As a wafer pod's cover is lifted, its wafer holder has to move at least 6.1 mm away from the wafers before it rises; two equal links, one above the other, hang it in the cover and keep it upright. Each link turns about a level axis in two 3.75 mm eyes, 5 mm deep, with faces 120 mm apart, and carries the holder 18 mm from that axis, in 3.7 mm holes through 2 mm side walls whose outsides are 94 mm apart; each hole is open toward the cover's wall through a springy throat 3.1 mm wide, where the link's pin snaps in. It swings from level to 60° down, bears 4 N and has the cover's wall 3.3 mm behind its axis; 3 mm pegs reach 4 mm in from the eyes' faces to stop it, one 4 mm along the arm and 4 mm under its middle at 60° down, the other 5 mm along and 4 mm above at 4° past level; 600 a year are for openers, far more for pods sold alone.

An 18 mm arm that swings down 60° carries the holder outward by 18 x (1 − cos 60°) = 9 mm, where 6.1 mm is asked.

I mould bar, arms and pins in one piece of acetal, which turns without grease. The bar joins both arms, so they swing together and the holder can't skew. It is 6 mm thick, as the wall behind allows little more, and 119.4 mm long, which leaves 0.3 mm at each eye.

All pins are 3.4 mm thick. The arms stand just inside the holder's side walls, so it can't slip off sideways. Thin webs brace the arms against the bar. A short tab at each end of the bar meets the stop pegs, which spares the long arms that blow.

A groove 2.2 mm wide and 3.8 mm deep cores the bar from below. It leaves walls of about 2 mm, which cool evenly; a solid bar would sink and warp.

The model, in CadQuery:

```python
"""Retainer link. A bar along x that turns in the supports; its two arms carry the plate."""

import cadquery as cq

DRAFT = 1
RIB_ROOT_R = 0.7
RIB_T = 1.6
LINK_L = 18
LINK_D, LINK_HALF, LINK_PIN_D, LINK_PIN_L, LINK_ARM_X, LINK_ARM_T, LINK_TIP_X = 6, 59.7, 3.4, 5, 44.2, 2.5, 53
LINK_ARM_W, LINK_TAB_L, LINK_WEB_W, LINK_WEB_TIP, LINK_LUG_L, LINK_LUG_W = 5, 6, 24, 4, 12, 5
LINK_GROOVE_W, LINK_GROOVE_DEPTH = 2.2, 3.8


def rod(d, x0, x1, y=0):
    return cq.Workplane("YZ", origin=(x0, y, 0)).circle(d / 2).extrude(x1 - x0)


def arm(x, length):
    return (
        cq.Workplane("YZ", origin=(x, length / 2, 0))
        .slot2D(length + LINK_ARM_W, LINK_ARM_W)
        .extrude(-LINK_ARM_T)
    )


web = (
    cq.Workplane("XY")
    .polyline([
        (LINK_ARM_X - LINK_ARM_T / 2, 0),
        (LINK_ARM_X - LINK_ARM_T / 2, LINK_L),
        (LINK_ARM_X - LINK_WEB_TIP, LINK_L),
        (LINK_ARM_X - LINK_WEB_W, 0),
    ])
    .close()
    .extrude(RIB_T / 2, both=True)
)

link = (
    rod(LINK_D, 0, LINK_HALF)
    .union(rod(LINK_PIN_D, 0, LINK_HALF + LINK_PIN_L))
    .union(rod(LINK_PIN_D, LINK_ARM_X, LINK_TIP_X, LINK_L))
    .union(arm(LINK_ARM_X, LINK_L))
    .union(arm(LINK_HALF, LINK_TAB_L))
    .union(web)
    .mirror("YZ", union=True)
)

# the lug in its middle
lug = cq.Workplane("XY").box(LINK_LUG_L, LINK_LUG_W, RIB_T, centered=(True, False, True))
link = link.union(lug)

# the bar is cored from below
groove = (
    cq.Workplane("XY", origin=(0, 0, -LINK_D / 2))
    .slot2D(2 * (LINK_HALF - LINK_ARM_T), LINK_GROOVE_W)
    .extrude(LINK_GROOVE_DEPTH, taper=2 * DRAFT)
    .faces(">Z")
    .edges()
    .fillet(RIB_ROOT_R)
)

result = link.cut(groove)
```
